- Covers a belt drive on each side of a robot's forearm. The same cover should fit both sides: 800 a year, and no budget for press tools.
- Datum: the forearm's milled face. It is a long oval, 106 mm wide, with round ends centred 349 mm apart.
- Threads: twelve M4. Five lie along each side, 50 mm from the centreline and 87.25 mm apart, starting level with an end's centre; one lies 50 mm beyond each centre. The face has a lug 12 mm across round each thread.
- A rubber gasket takes up 0.8 mm.
- Inside: pulleys 42 mm across, up to 30 mm above the face, and a motor plate 84 mm wide and 5 thick, with screw heads that reach 9 mm above the face, out to 40 mm from the centreline. At the wrist end, a ring of screw heads 4 mm above the face reaches 42.5 mm from that end's centre.
- IP67; coolant, dust and knocks from workpieces.
- It moves with the arm, so keep it light.

The cover is a shallow tub, 35 mm high, with walls of about 4 mm. Without a press tool, sand casting is the way to get this closed shape, and A356 keeps it light. Being the same about both centrelines, it fits either side, so one pattern serves all 800.

Inside it is 31 mm deep. With the gasket that leaves 1.8 mm above the pulleys. The walls lean in toward the top, which lets the pattern out of the sand and still clears the motor plate's screw heads by about 3 mm, and the ring of heads at the wrist end by 2 mm.

Solid rubber needs a stiff edge and close screws, so the flange is 5 mm thick with a small lug at each of the twelve. Pockets for the heads cut into the leaning wall and leave 1.5 mm at their floor; a wider inside would break through there. Only the mouth is faced, and the holes drilled and counterbored.

CAD program (CadQuery, mm):

```python
"""Oval cover. Its mouth lies on z = 0, which is 0.8 above the forearm's face, and its top looks to +z.
x runs along the forearm; the round ends are centred at x = 406 and 755."""

import cadquery as cq

FORE_L = 755  # x of the centre of the oval's wrist end
STOCK = 2  # cast on every face that is machined
PRINT = 25  # core prints, past each opening
DRAFT = 0.025  # on cast walls, per mm of depth
CLEARANCE = 4.5
COUNTERBORE = 8

FORE_R = 53
FORE_REAR = 406
OVAL_SCREW_R, OVAL_LUG_D, OVAL_FLANGE, OVAL_H, OVAL_TOP_R, OVAL_WALL = 50, 12, 5, 35, 35, 4
OVAL_SCREWS = [(FORE_REAR + k * (FORE_L - FORE_REAR) / 4, y) for k in range(5) for y in (-OVAL_SCREW_R, OVAL_SCREW_R)] + [(FORE_REAR - OVAL_SCREW_R, 0), (FORE_L + OVAL_SCREW_R, 0)]
OVAL_SINK = 10  # depth of the counterbore


def oval_body(profile):
    """Runs a half section (r, z) round the oval."""
    section = profile + [(-r, z) for r, z in reversed(profile)]
    body = cq.Workplane("YZ", origin=(FORE_REAR, 0, 0)).polyline(section).close().extrude(FORE_L - FORE_REAR)
    half = [(0, profile[0][1])] + profile + [(0, profile[-1][1])]
    for x, side in ((FORE_REAR, 1), (FORE_L, -1)):
        end = (
            cq.Workplane("YZ", origin=(x, 0, 0))
            .polyline([(side * r, z) for r, z in half])
            .close()
            .revolve(180, (0, 0, 0), (0, 1, 0))
        )
        body = body.union(end)
    return body


def oval_cover_skin():
    dome = oval_body([(OVAL_SCREW_R - 1, OVAL_FLANGE), (OVAL_TOP_R + 1.5, OVAL_H)]).faces(">Z").edges().fillet(5)
    flange = oval_body([(FORE_R, -STOCK), (FORE_R - 0.3, OVAL_FLANGE)])
    height = OVAL_FLANGE + STOCK
    lug = cq.Solid.makeCone(OVAL_LUG_D / 2, OVAL_LUG_D / 2 - DRAFT * height, height)
    lugs = (
        cq.Workplane("XY", origin=(0, 0, -STOCK))
        .pushPoints(OVAL_SCREWS)
        .eachpoint(lambda loc: lug.moved(loc), True)
    )
    return dome.union(flange).union(lugs)


def oval_cover_room():
    r = OVAL_SCREW_R - OVAL_WALL - 1.5
    room = oval_body([(r + 1, -PRINT), (r, OVAL_FLANGE), (OVAL_TOP_R - 1, OVAL_H - OVAL_WALL)])
    return room.faces(">Z").edges().fillet(3)


cover = oval_cover_skin().cut(oval_cover_room())

# the stock comes off the mouth
cover = cover.cut(cq.Workplane("XY").center((FORE_REAR + FORE_L) / 2, 0).rect(600, 200).extrude(-2 * STOCK))

# screw holes and their counterbores
seats = cq.Workplane("XY", origin=(0, 0, OVAL_FLANGE)).pushPoints(OVAL_SCREWS)
cover = cover.cut(seats.circle(CLEARANCE / 2).extrude(-OVAL_FLANGE))
cover = cover.cut(seats.circle(COUNTERBORE / 2).extrude(OVAL_SINK))

result = cover
```
